Needed: 1,000 rear bumper shells a year for a driverless van that must notice when it backs into something.

Datum: the flat tail panel's outer face, the van's middle and the road (mm).

- The shell is fixed to the tail panel, which is flat to 480 either side of the middle and starts 190 above the road.
- It carries a rubber contact strip 780 long, 24 high and 8 thick, level and upright, centred 222 above the road.
- The strip's cable leaves from its middle, straight forward into a 22.5 hole in the tail panel.
- The strip must be the rearmost thing on the van. A stop button higher up stands 26 proud of the panel.
- A number plate begins 358 above the road and must stay clear.
- Pushes from a hand or knee, rain, sun and washing.
- No fastener may show from behind.

The strip has to stand further out than the 26 mm stop button. The shell's face stands 22 mm proud, and the 8 mm strip brings that to 30. The face is upright to 280 mm above the road, so the strip has a flat seat, then leans back to about 10 mm proud at the top edge. That edge ends near 339 mm, some 19 mm below the number plate.

I mould it in PC-ABS, which is tough in a knock. Plain PC-ABS turns brittle in the sun, so it must be a black, UV-stabilised grade. The wall is 3 mm throughout. The rim is glued edge-on to the tail panel: about 2 m of edge gives some 6,000 mm² of bond and needs no screws. Moulding keeps that edge even, where a formed sheet would thin at the corners.

The rim has 3° of draft to leave the mould, and the inside corner between face and rim is rounded to 1.5 mm. The outside of that corner is rounded to 4.5 mm: a sharp one could hurt a hand or a shin, and would leave the wall almost 5 mm thick there instead of 3 mm. A 22 mm hole behind the strip passes its cable. Without a drain, water that gets in by the cable holes would stand some 16 mm deep. So the glued edge of the lower rim has two notches, 8 mm wide and 4 mm deep, which must be kept free of glue; the mould forms them without a slide. They lie 400 mm either side of the middle, near the ends, so that the shell also drains when the van stands on a sideways slope.

The part in build123d (millimetres):

```python
"""Rear bumper.

x runs rearward from the front axle, so the tail panel's outer face lies at x = 2110; y runs to the van's right from its middle, z up from the road.
"""

import math
from functools import cache
from build123d import *

HALF = 535
TAIL_X = 2110
SKIN = 3
SILL_Z = 190
APRON_X = -524
APRON_BOW = 1600
APRON_CORNER = 125
BUMPER_TOP_Z, BUMPER_HALF, BUMPER_TOP_HALF, BUMPER_PROUD = 340, 452, 412, 22
EDGE_Z = 222
EDGE_HOLE = 22
DRAIN_Y, DRAIN_W, DRAIN_DEPTH = 400, 8, 4  # notches in the glued edge of the lower rim
UP = Vector(0, 0, 1)
AFT = Vector(1, 0, 0)
RIGHT = Vector(0, 1, 0)
ON_BASE = (Align.CENTER, Align.CENTER, Align.MIN)
CUT = Mode.SUBTRACT


def sin(angle):
    return math.sin(math.radians(angle))


def cos(angle):
    return math.cos(math.radians(angle))


def tan(angle):
    return math.tan(math.radians(angle))


def at(origin, z=UP, x=None):
    """A place, given by its origin and the ways of its z and x axes."""
    z = Vector(z).normalized()
    x = Vector(x) if x is not None else (RIGHT if abs(z.X) > 0.9 else AFT)
    return Location(Plane(Vector(origin), x - z * x.dot(z), z))


def outline(points, plane=Plane.XY):
    """A polygon; a third number rounds that corner."""
    flat = [p[:2] for p in points]
    if sum(a[0] * b[1] - a[1] * b[0] for a, b in zip(flat, flat[1:] + flat[:1])) < 0:
        flat.reverse()
    with BuildSketch(plane) as sketch:
        Polygon(*flat, align=None)
        for p in points:
            if len(p) > 2 and p[2]:
                fillet(sketch.vertices().sort_by_distance((*p[:2], 0))[0], p[2])
    return sketch.sketch


def both_sides(points):
    """Half an outline, completed by its mirror image."""
    return [*points, *[(-p[0], *p[1:]) for p in reversed(points)]]


def drill(d, mouths, way, depth):
    if mouths:
        with Locations(*[at(mouth, way) for mouth in mouths]):
            Cylinder(d / 2, depth, align=ON_BASE, mode=CUT)


FORM_DRAFT = 3


def plan(z, front, bow, corner, half, rear, rear_corner=0, inset=0, splay=0):
    """The body seen from above: a bowed front, round corners, and sides that may splay for draft."""
    front, bow, corner, half, rear = front + inset, bow - inset, corner - inset, half - inset, rear - inset
    angle = math.degrees(math.asin((half - corner) / (bow - corner)))
    centre = Vector(front + bow - (bow - corner) * cos(angle), half - corner)
    arc = [centre + Vector(-cos(a), sin(a)) * corner for a in (angle, 45, 90 - splay)]
    back = Vector(rear, arc[2].Y + (rear - arc[2].X) * tan(splay))
    with BuildSketch(Plane.XY.offset(z)) as sketch:
        with BuildLine():
            ThreePointArc((arc[0].X, -arc[0].Y), (front, 0), arc[0])
            ThreePointArc(*arc)
            Polyline(arc[2], back, (back.X, -back.Y), (arc[2].X, -arc[2].Y))
            ThreePointArc(*[(p.X, -p.Y) for p in reversed(arc)])
        make_face()
        if rear_corner:
            fillet(sketch.vertices().group_by(Axis.X)[-1], rear_corner - inset)
    return sketch.sketch


def bumper_ground(front, proud=0, chin=0):
    """The panel that a bumper lies on, or a surface standing proud of it that leans back above the chin."""
    rows = [(SILL_Z - 60, proud), (280, proud), (BUMPER_TOP_Z + 60, proud - 2 * chin)] if chin else [(SILL_Z - 70, proud), (BUMPER_TOP_Z + 70, proud)]
    with BuildPart() as ground:
        if front:
            loft([plan(z, APRON_X, APRON_BOW, APRON_CORNER, HALF, -250, inset=-out) for z, out in rows], ruled=True)
        else:
            extrude(outline([(TAIL_X - 100, rows[0][0]), *[(TAIL_X + out, z) for z, out in rows], (TAIL_X - 100, rows[-1][0])], Plane.XZ), 600, both=True)
    return ground.part


def bumper_body(front, inset):
    """A bumper's outside, or with an inset its hollow; the rim has 3 degrees of draft."""
    tip, way = (APRON_X - BUMPER_PROUD - 1, 1) if front else (TAIL_X + BUMPER_PROUD + 1, -1)

    def rim(depth):
        less = inset + (50 - depth) * tan(FORM_DRAFT)
        return outline(both_sides([(BUMPER_HALF - 1.3 * less, SILL_Z + less, 10 - less), (BUMPER_TOP_HALF - 0.8 * less, BUMPER_TOP_Z - less, 38 - less)]),
            Plane.YZ.offset(tip + way * depth))

    with BuildPart() as body:
        loft([rim(0), rim(140)], ruled=True)
        add(bumper_ground(front, BUMPER_PROUD - inset, chin=12), mode=Mode.INTERSECT)
        # rounds the corner between face and rim, 4.5 outside and 1.5 inside, which keeps the wall even
        face = body.faces().filter_by(lambda f: f.normal_at().X * way < -0.5)
        fillet([edge for edge in face.edges() if edge in (body.faces() - face).edges()], 1.5 * SKIN - inset)
    return body.part


def bumper(front):
    with BuildPart() as shell:
        add(bumper_body(front, 0))
        add(bumper_ground(front), mode=CUT)
        add(bumper_body(front, SKIN), mode=CUT)
        drill(EDGE_HOLE, [(-600, 0, EDGE_Z)], AFT, 2800)  # lead of the contact edge
    return shell.part


@cache
def make_rear_bumper():
    with BuildPart() as shell:
        add(bumper(front=False))
        with Locations(*[(TAIL_X, y, SILL_Z) for y in (-DRAIN_Y, DRAIN_Y)]):
            Box(2 * DRAIN_DEPTH, DRAIN_W, 20, mode=CUT)  # drains; keep them free of glue
    return shell.part


result = make_rear_bumper()
```
